800 a year of the roller body at the undriven end of a short conveyor, please. The belt wraps half round it and turns it at up to 360 rpm, either way.

Datum is the middle of the roller, on its axis. The belt is 440 mm wide. A guide rib, 4 mm deep, runs inside each edge, with its inner flank 212.5 mm from the middle; the ribs must pass beside the roller's ends. The belt's support is set for a roller 50 mm across.

At each end sits a cap with a ball bearing. The caps are 45.08 mm outside and 14 mm long, have a 1 mm chamfer round their inner end, end flush with the roller and must turn with it without slipping. A fixed axle, 16 mm thick, runs through. The belt pulls with 860 N in all, spread over the width. The robot should be light, and a sag of more than 0.2 mm would upset the belt's run.

Drawn or extruded tube in 6061-T6, 50 mm outside with a 3 mm wall, already has the right skin. Only the ends need a lathe.

The wall is checked for sag. The tube's second moment of area is 122,800 mm⁴. With 860 N spread between bearings 416 mm apart, it sags 5 × 860 × 416³ / (384 × 70,000 × 122,800) = 0.09 mm. The 44 mm bore clears the axle amply.

The tube is 424 mm long, so each rib of the belt has 0.5 mm beside it. A 1 mm chamfer on the outer edge lets a rib that wanders slide back instead of climbing.

Each end is bored to 45 mm, 14 mm deep. That trues the seat and leaves 2.5 mm of wall. The step at its bottom is only 0.5 mm wide and meets the cap's chamfer, so it would stop the cap 0.46 mm too deep. The cap is 0.08 mm larger and is pressed in with a flat plate wider than the tube, which stops on the tube's end and leaves the cap flush. The tube's hoop stress stays below 0.08 / 45 × 70,000 = 124 MPa, well under yield. A 0.5 mm lead-in starts the cap straight.

CAD program (CadQuery, mm):

```python
"""Idler tube."""

import cadquery as cq

ROLLER_D = 50
ROLLER_L, ROLLER_EDGE = 424, 1
TUBE_WALL = 3
PLUG_D = 45
PLUG_L = 14
LEAD_IN = 0.5

r, end = ROLLER_D / 2, ROLLER_L / 2
half = [
    (r, end - ROLLER_EDGE),
    (r - ROLLER_EDGE, end),
    (PLUG_D / 2 + LEAD_IN, end),
    (PLUG_D / 2, end - LEAD_IN),
    (PLUG_D / 2, end - PLUG_L),
    (r - TUBE_WALL, end - PLUG_L),
]
tube = (
    cq.Workplane("XZ")
    .polyline(half + [(x, -z) for x, z in half[::-1]])
    .close()
    .revolve(360, (0, 0, 0), (0, 1, 0))
)

result = tube
```
